A soft bellows neck, 9.6 mm outside with an 11 mm bead, must be held 11 mm above the back of a glove. When a plug is pushed into the neck, the bracket has to contain it all round so that it seals. Measured from the middle of the neck's seat, a sewn-on TPU pocket, open at both ends, runs from 2.0 to 15.2 mm along the glove. It is 8.2 mm wide and 1.2 mm high. A round latch, 2.8 mm across, hangs 0.7 mm from its roof at 8.6 mm. Air pushes the neck along its axis with 23 N at worst. Neighbouring bellows stand at least 23 mm away to each side, from axis to axis. Sweat and disinfectant reach it. The yearly number is 100,000.

A split clamp would open under the swelling neck, so the neck sits in a closed ring: 9.6 mm hole, 14 mm outside, 2.2 mm of metal all round. The bead passes through by being pinched.

Ring, stem and foot are one stamping in 1.21 mm stainless 304, which stands sweat. At this number a progressive die pays. The bend has a 1.25 mm inside radius, and tumbling takes off the burrs.

The foot is 16 mm long and narrows to an 8 mm tongue, with 0.1 mm of play on each side in the pocket. A 3.2 mm hole takes the latch with 0.2 mm all round.

The tongue's root is the weakest section. 23 N acts 10.4 mm above its middle: 239 N mm / (8 × 1.21² / 6) = 123 MPa, against about 205 MPa yield. The stem tapers by 30 degrees a side toward the ring.

CAD program (FreeCAD, mm):

```python
"""End bracket. X = 0 is the upright's face toward the bellows, 0.605 mm before the middle of the neck's seat; Z = 0 is the foot's underside."""

import math
import FreeCAD as App
import Part
from FreeCAD import Vector

BACK = 10  # height of the glove's back
CHAIN_Z = 21  # height of the neck's axis, from the same level
SEAT_D = 9.6
SHEET, BEND_R, BRACKET_W, FOOT, FOOT_R = 1.21, 1.25, 14, 16, 1
STEM_AT, STEM_LEAN, STEM_R = 3, 30, 1  # from this height an upright narrows toward its ring, and runs into it with this radius
TONGUE = 8
KEY_D = 3.2
STAND = CHAIN_Z - BACK  # ring above the foot's underside
FOOT_MIDDLE = (FOOT + BEND_R) / 2  # from an end bracket's ring to the middle of its flat
WAIST_R = 0.6  # the corners of a foot's waist
KEY_AT = FOOT_MIDDLE + SHEET / 2  # an end bracket's hole for the latch


def upright():
    """The outline of a closed ring on its stem, seen along the neck's axis."""
    half = BRACKET_W / 2
    lean = math.radians(STEM_LEAN)
    middle = Vector(0, 0, STAND)
    outward = Vector(0, math.cos(lean), math.sin(lean))  # square to the stem's leaning side
    upward = Vector(0, -math.sin(lean), math.cos(lean))  # along it
    reach = (half - (STAND - STEM_AT) * math.tan(lean)) * math.cos(lean)  # from the ring's middle to that side

    # the radius between stem and ring touches both from outside
    drop = math.sqrt((half + STEM_R) ** 2 - (reach + STEM_R) ** 2)
    centre = middle + outward * (reach + STEM_R) - upward * drop
    on_stem = centre - outward * STEM_R
    on_ring = middle + (centre - middle) * (half / (half + STEM_R))
    toward = on_stem + on_ring - centre * 2
    between = centre + toward * (STEM_R / toward.Length)

    def other(p):
        return Vector(p.x, -p.y, p.z)

    stem = Part.makePolygon([
        other(on_stem),
        Vector(0, -half, STEM_AT),
        Vector(0, -half, 0),
        Vector(0, half, 0),
        Vector(0, half, STEM_AT),
        on_stem,
    ])
    ring = [
        Part.Arc(on_stem, between, on_ring).toShape(),
        Part.Arc(on_ring, Vector(0, 0, STAND + half), other(on_ring)).toShape(),
        Part.Arc(other(on_ring), other(between), other(on_stem)).toShape(),
    ]
    return Part.Face(Part.Wire(stem.Edges + ring))


length = FOOT
key = KEY_AT

outline = upright()

# bent sheet
bend = SHEET + BEND_R  # the bend's axis, from both outer faces
top = STAND + BRACKET_W
y = -BRACKET_W


def bend_middle(radius):
    """The point halfway round the bend at this radius."""
    at = bend - radius * math.sqrt(0.5)
    return Vector(at, y, at)


foot_side = Part.makePolygon([
    Vector(bend, y, 0),
    Vector(length, y, 0),
    Vector(length, y, SHEET),
    Vector(bend, y, SHEET),
])
inner_bend = Part.Arc(Vector(bend, y, SHEET), bend_middle(BEND_R), Vector(SHEET, y, bend)).toShape()
upright_side = Part.makePolygon([
    Vector(SHEET, y, bend),
    Vector(SHEET, y, top),
    Vector(0, y, top),
    Vector(0, y, bend),
])
outer_bend = Part.Arc(Vector(0, y, bend), bend_middle(BEND_R + SHEET), Vector(bend, y, 0)).toShape()
profile = Part.Wire(foot_side.Edges + [inner_bend] + upright_side.Edges + [outer_bend])
part = Part.Face(profile).extrude(Vector(0, 2 * BRACKET_W, 0))

# upright with the neck's seat
part = part.common(outline.extrude(Vector(length, 0, 0)))
part = part.cut(Part.makeCylinder(SEAT_D / 2, length + 2, Vector(-1, 0, STAND), Vector(1, 0, 0)))

# waist, tongue and key hole
for side in (-1, 1):
    middle_y = side * (TONGUE + BRACKET_W) / 2
    waist = Part.makeBox(length, BRACKET_W, SHEET, Vector(bend, middle_y - BRACKET_W / 2, 0))
    waist = waist.makeFillet(WAIST_R, [e for e in waist.Edges if e.BoundBox.ZLength > SHEET / 2])
    part = part.cut(waist)
part = part.cut(Part.makeCylinder(KEY_D / 2, SHEET, Vector(key, 0, 0)))
part = part.removeSplitter()

# corners at the tongue's end
corners = [
    e for e in part.Edges
    if abs(e.CenterOfMass.x - length) < 1e-4 and e.BoundBox.ZLength > SHEET / 2
]
part = part.makeFillet(FOOT_R, corners)

result = part
Part.show(result)
```
